- Closes five screwdriver holes in the back of a robot's elbow housing, against dust and splashes (IP54).
- The housing is a painted cylinder, 97 mm across. Datum: the face of the link that turns against it, 4 mm before the housing's end; z along the housing's axis, y across its back.
- Holes: 7.5 mm, drilled straight in, all parallel. One at y = 0, z = 16.5; two at y = ±16.7, z = 20.2; two at y = ±30.3, z = 30.6.
- A running seal ends at z = 5.5 and must stay free.
- The cover comes off only when the link behind is taken apart, and is then replaced.
- No screws or holes may be added to the housing.
- It is in view, on a white arm, at 0 to 50 °C.
- Quantity: 600 a year.

A plug in each hole would mean five pieces and five seams. One piece of white PET film, 0.5 mm thick and self-adhesive, covers them all and hardly stands out from the paint.

It runs from z = 9 to z = 38. That laps the outermost holes by about 3.7 mm and keeps 3.5 mm away from the seal. Round the cylinder it spans 100°, or 85 mm. The outer holes break through up to 44.5° from the middle, so about 4.6 mm of film is left to stick beyond them.

Flat film bent to this radius would keep pulling at its ends, so it is formed to the housing's 48.5 mm radius after laser cutting. The corners are rounded to 3 mm, because sharp ones lift first. Laser cutting needs no tool, which suits 600 a year. The motor, brake and electronics inside make the housing warmer than the air round it. How well the adhesive holds on the paint of a working joint, in air at 50 °C, is still to be tested.

The part in build123d (millimetres):

```python
"""Elbow access cover. Its z is the brief's. The film is drawn from the x axis round to 100 degrees;
turned a further 130 degrees about z, its middle lies over the hole at y = 0, on the side away from the branch."""

import math
from dataclasses import dataclass
from functools import cache
from build123d import *

GRIP = 0.02  # of pressed pins and the wave generator; most bearing seats take half
LINK_ACCESS = 7.5  # holes in a housing's back for link screws and their driver
COVER, COVER_LAP, COVER_ARC, COVER_CORNER = 0.5, 4, 100, 3  # the adhesive film over them
HORN_ANGLES = (0, 120, 240)  # of the motor housing
HORN_RELIEF = 0.3  # they pass the deck freely
ENCODER_GAP, SENSOR, HEAD_BOARD = 0.6, (3, 3, 0.9), 1
MOTOR_HUB = 7.5
CARRIER_WEB = 2
HEAT_PLATE = 3
SPACER = 3
BRAKE_FLOAT = 1
REGISTER = 1.5  # front carrier into motor housing
SEAL_WIDTH = 4


@dataclass(eq=False)
class Joint:
    """One size of joint. Its z runs from the output face to the cap, and its x into the branch."""
    name: str
    d: float  # housing
    axis: float  # output face to branch axis
    branch: float  # joint axis to branch face
    blend: float
    top: float  # branch axis to the cap's crown
    seam: float  # branch axis to the middle of the cap's seam
    slant: float  # of that seam
    crown: float  # radius of the cap's top
    tilt: float  # of the cap's top
    cap_angles: tuple
    notch: float  # width of the cap's screw notches
    ring: float  # width of the chrome-plated seam ring
    pilot: float  # bore of the branch
    flange: float  # thickness of the branch flange
    link_circle: float
    link_angles: tuple  # where a straight driver passes over the cap's rim or under the deck
    count: int  # screws at each face
    screw: float
    circle: float  # output screws and cap screws
    clock: float  # first output screw on the next link
    access_angle: float  # first access hole in the housing
    access: float
    output: float  # thickness of the output flange
    size: int  # strain wave unit, hat type
    ratio: int
    gear_d: float
    hat: float
    race: float  # width of the crossed roller bearing
    roller_circle: float
    teeth_d: float
    spline_d: float
    spline_w: float
    spline_z: float  # back of the circular spline
    spline_circle: float
    web: float  # of the front carrier
    motor_flange: float
    deck: float  # the housing's wall that carries the drive
    motor: tuple  # outside, stator bore, rotor bore, stack, end winding, bare rim
    can_d: float  # motor housing
    bearing: tuple  # bore, outside, width
    front_fit: tuple  # grip and grade of the front bearing's journal, which holds the wave generator's thrust toward the cap
    seal_d: float
    nose: tuple  # of the motor shaft, and the outside of its seal
    spring: float  # wave washer as fitted
    back: float  # rear wall of the motor housing
    seat: float  # shaft ends
    flats: float
    circlip: tuple  # DIN 471: groove, thickness
    bore: float  # clear for the wires
    tube_d: float
    tube_grip: float  # of the tube in the output flange
    tube_bearing: tuple  # bore, outside, width
    brake: tuple  # outside, height
    encoder: tuple  # motor ring, output ring
    release: float  # angle of the brake's first release screw
    brake_lead: float  # angle at which its wires leave
    stack_circle: float
    horn_bore: float
    horn: float  # half its width
    ledge_angle: float  # from its screw to its ledge's
    plate_d: float
    bridge: float  # joint axis to the MOSFETs
    ear: float  # width of the heat plate's arms
    loom: float  # bore of the grommet that grips the loom
    post: float  # length of the cap posts
    board_d: float
    wire_gap: tuple  # the flat on the board that the loom passes: angle, distance
    lead_gap: float  # distance of the flats that the brake and encoder leads pass
    lengths: tuple  # of output, spline, motor and drive screws

    def __post_init__(self):
        self.r, self.branch_r, self.bore_r = self.d / 2, self.d / 2 - 0.5, self.gear_d / 2 + 0.5
        self.step = 360 / self.count
        self.race_z = self.output + self.hat + self.race
        self.web_z = self.spline_z + self.web
        self.deck_z = self.web_z - REGISTER + self.motor_flange
        self.bearing_z = self.spline_z + SEAL_WIDTH + 1.5
        self.rotor_z = self.bearing_z + self.bearing[2] + 1
        self.stack_z = self.rotor_z + 2
        self.stack_end = self.stack_z + self.motor[3]
        self.back_z = self.stack_end + self.motor[4] + 1
        self.brake_z = self.back_z + self.back
        self.brake_end = self.brake_z + self.brake[1]
        self.cam_z, self.cam_end = self.spline_z - self.spline_w - 1, self.spline_z - 0.5
        self.boss_z = self.output + 2 * SEAL_WIDTH
        self.shaft_z, self.nose_z = self.boss_z - SEAL_WIDTH + 0.5, self.cam_z - self.circlip[1] - 3.5
        self.track_z = self.brake_end + 4.6
        self.journal_end, self.ring_z, self.shaft_end = self.brake_z - BRAKE_FLOAT, self.track_z - MOTOR_HUB, self.track_z - 2
        self.head_z = self.track_z + ENCODER_GAP + SENSOR[2]
        self.carrier_z = self.head_z + HEAD_BOARD
        self.plate_z = self.carrier_z + CARRIER_WEB + 0.5
        self.post_z = self.plate_z + HEAT_PLATE
        self.tube_end = self.post_z + 0.4
        self.board_z = self.post_z + SPACER
        self.horn_r, self.ledge_angles = self.can_d / 2 - HORN_RELIEF, [a + self.ledge_angle for a in HORN_ANGLES]
        self.release_angles = [a + self.release for a in HORN_ANGLES]
        self.access_angles = self.angles(self.access_angle)
        between = self.angles(self.access_angle + self.step / 2)
        self.motor_angles = between[1::self.count // 2]
        self.drive_angles = [a for a in between if a not in self.motor_angles]
        self.flange_angles = self.angles(self.clock + self.step / 2)[1::self.count // 4]
        self.dowel_at = polar(self.link_circle / 2 - 1, self.step / 4 + 0.5)

    def angles(self, first=0):
        return [first + k * self.step for k in range(self.count)]


def polar(r, angle, z=0):
    return Vector(r * math.cos(math.radians(angle)), r * math.sin(math.radians(angle)), z)


def circle(d, angles, z=0):
    return [polar(d / 2, a, z) for a in angles]


SHOULDER = Joint(
    "Shoulder", d=117, axis=64, branch=69, blend=6, top=72.5, seam=41, slant=20, crown=700, tilt=3, cap_angles=(45, 135, 225, 315), notch=9, ring=4.5,
    pilot=86, flange=8, link_circle=97, link_angles=(0, 25, 50, 130, 155, 180, 205, 230, 310, 335),
    count=12, screw=4, circle=102, clock=15, access_angle=0, access=7.5, output=5,
    size=25, ratio=120, gear_d=110, hat=3.3, race=18.7, roller_circle=88, teeth_d=63.5, spline_d=85, spline_w=10, spline_z=39, spline_circle=77,
    web=5, motor_flange=5.5, deck=8, motor=(85, 63, 51, 13, 5.5, 2.2), can_d=92, bearing=(40, 52, 7), front_fit=(0.015, "js5"), seal_d=47, nose=(35, 42), spring=1.5, back=10,
    seat=38, flats=36.4, circlip=(36, 1.75), bore=27, tube_d=30, tube_grip=0.06, tube_bearing=(30, 37, 4), brake=(72, 17), encoder=(58, 44),
    release=30, brake_lead=103, stack_circle=80, horn_bore=73, horn=6.5, ledge_angle=15, plate_d=72, bridge=34.5, ear=16,
    loom=3.8, post=12, board_d=100, wire_gap=(-22, 43), lead_gap=46, lengths=(35, 20, 12, 20))
ELBOW = Joint(
    "Elbow", d=97, axis=56, branch=62, blend=6, top=66, seam=33.5, slant=22, crown=600, tilt=3, cap_angles=(45, 135, 225, 315), notch=9, ring=4.5,
    pilot=68, flange=7, link_circle=79, link_angles=SHOULDER.link_angles,
    count=12, screw=3, circle=84, clock=1, access_angle=0, access=6, output=4,
    size=20, ratio=100, gear_d=90, hat=3, race=17, roller_circle=72, teeth_d=50.8, spline_d=70, spline_w=8.5, spline_z=33.5, spline_circle=62,
    web=5, motor_flange=5, deck=6, motor=(70, 51, 40, 10, 5, 2), can_d=76, bearing=(30, 42, 7), front_fit=(GRIP / 2, "js6"), seal_d=37, nose=(25, 32), spring=1.5, back=10,
    seat=28, flats=26, circlip=(26.6, 1.5), bore=18, tube_d=20, tube_grip=0.05, tube_bearing=(20, 27, 4), brake=(60, 14), encoder=(46, 34),
    release=30, brake_lead=101, stack_circle=67, horn_bore=61, horn=5.5, ledge_angle=15, plate_d=58, bridge=26.5, ear=13,
    loom=2.6, post=10, board_d=83, wire_gap=(-24, 36), lead_gap=38, lengths=(30, 20, 10, 16))


def ring_section(inside, outside, z0, z1):
    return [(inside / 2, z0), (outside / 2, z0), (outside / 2, z1), (inside / 2, z1)]


def link_access(j):
    """The link screws that lie behind the housing's back wall, in the branch's face."""
    return [at for at in circle(j.link_circle, j.link_angles) if at.X < 0]


def cover_edges(j):
    heights, lap = [j.axis + at.X for at in link_access(j)], LINK_ACCESS / 2 + COVER_LAP
    return round(min(heights) - lap), round(max(heights) + lap)


@cache
def make_access_cover(j):
    with BuildPart() as cover:
        with BuildSketch(Plane.XZ):
            Polygon(*ring_section(j.d, j.d + 2 * COVER, *cover_edges(j)), align=None)
        revolve(axis=Axis.Z, revolution_arc=COVER_ARC)
        fillet(cover.edges().sort_by(SortBy.LENGTH)[:4], COVER_CORNER)
    return cover.part


result = make_access_cover(ELBOW)
```
